A glass code disc has to turn with a servo motor's shaft and run true within 0.005 mm. The datum is the shaft's rear end face. In front of it is a 5.98 mm stub with an M3 thread, 8 mm deep; a fixed plate faces the disc 6 mm in front of the datum. A 0.5 mm shim, exchanged for thicker or thinner ones to set the disc's height, lies on the end face. The disc is 28 mm wide and 1 mm thick with a 9.1 mm bore, and its front face belongs 2.8 mm behind the datum. In front of the disc, fixed parts come within 7.5 mm of the axis. Peak acceleration asks 0.02 N m of the joint, at up to about 95 °C. 50,000 hubs a year.

The disc's seat must run true to the bore, so both are turned in one chucking, from 6061-T6 bar.

A 6 mm bore slides over 5 mm of the stub with 0.02 mm of play and ends 1 mm short of the fixed plate. Its end wall, 3.3 mm thick with a 3.4 mm hole, lies on the shim; an M3 screw clamps both to the shaft, and friction carries the 0.02 N m. A shim of another thickness moves the whole hub.

The disc lies on a flange 13 mm wide and 1.2 mm thick, which gives the glue a ring about 2 mm wide and stays within 7.5 mm of the axis. A 9 mm spigot stands 1 mm through the disc, flush with it. The 0.05 mm all round lets the disc be shifted until its tracks run true, before the glue cures.

CAD program (build123d, mm):

```python
"""Encoder hub. z = 0 is its open end. The screw clamps its end wall and the shim on the shaft's end: 0.5 N m against the disc's 0.02."""

from build123d import *

M3_CLEAR = 3.4
EDGE = 0.3  # broken edges
SPIGOT_L = 4
HOUSING_END = 72
REAR_T = 4.5
REAR_END = HOUSING_END + REAR_T
ENCODER_Y = REAR_END + SPIGOT_L
SHAFT_END = 86.5
CARRIER_H = 12
BOARD_Y = ENCODER_Y + CARRIER_H
SENSOR_H = 1.8
DISC_T = 1
DISC_GAP = 0.4
DISC_Y = BOARD_Y - SENSOR_H - DISC_GAP - DISC_T
HUB_Y = 81.5
HUB_D = 9
HUB_BORE = 6
HUB_FLANGE_D, HUB_FLANGE_T = 13, 1.2
SHIM_T = 0.5
HUB_FLOOR, HUB_SEAT, HUB_L = SHAFT_END + SHIM_T - HUB_Y, DISC_Y - HUB_Y, DISC_Y + DISC_T - HUB_Y


def half_section(points):
    """A closed (radius, z) outline, to be revolved about z."""
    with BuildSketch(Plane.XZ) as section:
        Polygon(*points, align=None)
    return section.sketch


r, bore, floor, seat, end = HUB_D / 2, HUB_BORE / 2, HUB_FLOOR, HUB_SEAT, HUB_L
with BuildPart() as hub:
    revolve(half_section([(bore + EDGE, 0), (r - EDGE, 0), (r, EDGE), (r, seat - HUB_FLANGE_T), (HUB_FLANGE_D / 2, seat - HUB_FLANGE_T),
                          (HUB_FLANGE_D / 2, seat), (r, seat), (r, end - EDGE), (r - EDGE, end), (M3_CLEAR / 2, end), (M3_CLEAR / 2, floor),
                          (bore, floor), (bore, EDGE)]), Axis.Z)

result = hub.part
```
